Exhaust gas at 450 °C or more leaves a two-stroke cylinder by a port of 28 × 13 mm and must reach a muffler can beside it. The flange on the port is 4 mm thick, and its gasket face is 39 mm from the cylinder's axis. The can is a 70 mm tube with a 1 mm wall; its axis crosses the gas's path at right angles, 150 mm from the cylinder's axis and 16.5 mm to one side of the path. All are welded together, and holes in flange and can are cut to suit this part. It carries the can's weight under engine vibration. There are two to an engine, 400 a year.

A straight path needs only a straight tube. I saw it from stock 304 tube of 28 × 1 mm, which stands the heat and welds to a can wall of equal thickness without burning through.

**Bore.** Inside 26 mm there are 531 mm² for the gas, against about 350 mm² in the port, so the bore doesn't throttle it. The mouth does a little: the port is 2 mm wider than the bore, and the tube's rim covers about 24 mm² of it, or 7%. I accept that for a plain sawn tube.

**Length.** It is 98 mm. One end stops 1 mm short of the gasket face, so the weld inside the flange stays clear of the gasket. The other end has to pass the can's curved wall. Because the tube enters off centre, its far edge meets the inside of that wall only at 135 mm from the cylinder's axis. The tube ends at 138 mm, so it closes the hole all round with a square cut. A saddle-shaped end would save a few grams, and cost another operation.

The model, in CadQuery:

```python
"""Exhaust header. z runs from its flange end toward the can; z = 0 lies 40 mm from the cylinder's axis."""

import cadquery as cq

BARREL = 76
CAN_AT = (150, 64)
HEADER_D = 28
CAN_WALL = 1
LENGTH = CAN_AT[0] - BARREL / 2 - 14

# A sawn tube along z
result = (
    cq.Workplane("XY")
    .circle(HEADER_D / 2)
    .circle(HEADER_D / 2 - CAN_WALL)
    .extrude(LENGTH)
)
```
